A telescopic boom slides on pads, and these are the ones at its sides. The inner tube is 80 mm wide and 120 mm high with 12 mm corner radii, so its side has a flat of 96 mm. The gap to the outer tube is nominally 14 mm, but both are stock sections and vary. Two pads are fixed to the inner tube's tail and two inside the outer tube's mouth. At the tail, two countersunk M8 screws hold a pad, 44 mm apart along the boom; at the mouth, the ends of two M8 set screws at the same pitch do. A load swung to the side, with the head that holds it, twists the boom with 2.1 kN m, which one pair of pads may have to take alone. The boom moves 650 mm at 30 mm/s, in dust and rain, without regular greasing. 800 a year.

Twist loads the pads near their upper and lower edges, so width counts twice: it adds area and lever. With 90 mm, the pair takes 2.1 kN m at about 13 MPa, spread evenly over the pressed halves; at 50 mm it would be about 42 MPa. The tube's flat is 96 mm, so 90 is nearly all there is. The length is 80 mm.

Acetal slides on steel without grease and hardly swells in the wet. I saw the pads from 15 mm flat bar and face them to suit each pair of tubes, nominally to 13.7 mm for 0.3 mm of play. That way stock tubes do, with no machining inside them.

The two 9 mm holes are countersunk deep enough to sink the screw heads 2 mm below the sliding face, so the pad can wear that far before steel touches steel. The same holes fit over the set screws at the mouth.

The part in CadQuery (millimetres):

```python
"""Side pad."""

import cadquery as cq

CLEAR = {3: 3.4, 5: 5.5, 6: 6.6, 8: 9, 10: 11, 12: 13.5, 20: 22}  # clearance holes
PAD = (80, 50, 13.7)
PAD_PITCH = 44
PAD_SINK = 2
SIDE_PAD = (PAD[0], 90, PAD[2])  # nearly as wide as the inner tube's flat, to take the torsion of a swung head
SIDES = (-1, 1)


def feet(at, span, across_y=False):
    return [(at[0], at[1] + s * span / 2) if across_y else (at[0] + s * span / 2, at[1]) for s in SIDES]


PEGS = feet((0, 0), PAD_PITCH)


def slide_pad(size, screw, sink):
    """The heads of its ISO 10642 screws lie this far under the sliding face."""
    return (
        cq.Workplane("XY")
        .box(*size, centered=(True, True, False))
        .faces(">Z")
        .workplane(origin=(0, 0, size[2]))
        .pushPoints(PEGS)
        .cskHole(CLEAR[screw], 2.24 * screw + 2 * sink, 90)
    )


def make_side_pad():
    return slide_pad(SIDE_PAD, 8, PAD_SINK)


result = make_side_pad()
```
